This part closes the bottom of a vertical tool column and holds vials down while a probe is pulled out of their caps.

Datum: the column's axis at its lower end, x to the front.

- Column: 72 (x) by 52 (y) mm, with M4 screw channels at (-3, -19) and (26, 19).
- Two guide rods, 7.97 mm, end 3 mm below the column at (21.5, -11.5) and (-9, -6.5). The foot locates them.
- Probe guide: a plastic bush with a 7.08 mm shank at (47, -11), an 11 mm head above and a 12 mm retaining ring below.
- The column slides in a clamp that bears on its -y face. When raised, the foot must catch on that clamp.

Vial caps press upwards around the probe with up to 67 N. Nothing may hang below the underside, which passes 6 mm over the caps. Wiped with ethanol. Build rate 300 a year.

A flat plate does all of this. I mill it from 5 mm thick 6061 and anodise it.

Except at its rounded corners, it overlaps the column's sides by at least 1 mm; on the -y side that rim is what catches the clamp. At the front a tongue 34 mm wide runs out to x 68, so there is a broad flat face around the probe for a cap to meet. Its front corners have a 12 mm radius.

The vial's push acts 11 mm in front of the column's wall: 67 x 11 = 737 N mm on a 34 x 5 mm section, about 5 MPa.

The rods sit in blind 8 mm holes 3 mm deep, so they cannot fall through. The guide's shank presses into a 7.0 mm hole, and its ring hides in a recess 12.5 mm wide and 2 mm deep. The two M4 button heads are sunk 2.5 mm, just under flush, with 2.5 mm of plate left between them and the column.

The part in OpenSCAD (millimetres):

```openscad
/* Z foot. */

$fn = 96;

CLEAR = 4.5;  // M4
COLUMN_D = 72;
COLUMN_W = 52;
END_T = 5;
RODS = [[21.5, -11.5], [-9, -6.5]];
ROD_HOLE = 8;
ROD_SEAT = 3;
PROBE_AT = [47, -11];
SEAL_D = 7;
SCREWS = [[-3, -19], [26, 19]];
SCREW_GRIP = 2.5;

x = COLUMN_D / 2 + 1;
y = COLUMN_W / 2 + 1;
arm_x = 68;
arm_y = 7;
corner_r = 5.5;
arm_r = 12;
eps = 0.01;

module hole(d, z, places) {
    for (p = places)
        translate([p[0], p[1], z[0]])
            cylinder(d = d, h = z[1] - z[0]);
}

module plan() {
    // rounds the inner corner between column and arm
    offset(r = -corner_r) offset(delta = corner_r) {
        hull()
            for (i = [-1, 1], j = [-1, 1])
                translate([i * (x - corner_r), j * (y - corner_r)])
                    circle(corner_r);
        hull() {
            translate([0, -y])
                square([1, y + arm_y]);
            for (cy = [-y + arm_r, arm_y - arm_r])
                translate([arm_x - arm_r, cy])
                    circle(arm_r);
        }
    }
}

difference() {
    translate([0, 0, -END_T])
        linear_extrude(END_T)
            plan();
    hole(ROD_HOLE, [-ROD_SEAT, eps], RODS);
    hole(SEAL_D, [-END_T - eps, eps], [PROBE_AT]);
    hole(12.5, [-END_T - eps, 2 - END_T], [PROBE_AT]);  // for the guide's ring
    hole(CLEAR, [-END_T - eps, eps], SCREWS);
    hole(8.2, [-END_T - eps, -SCREW_GRIP], SCREWS);
}
```
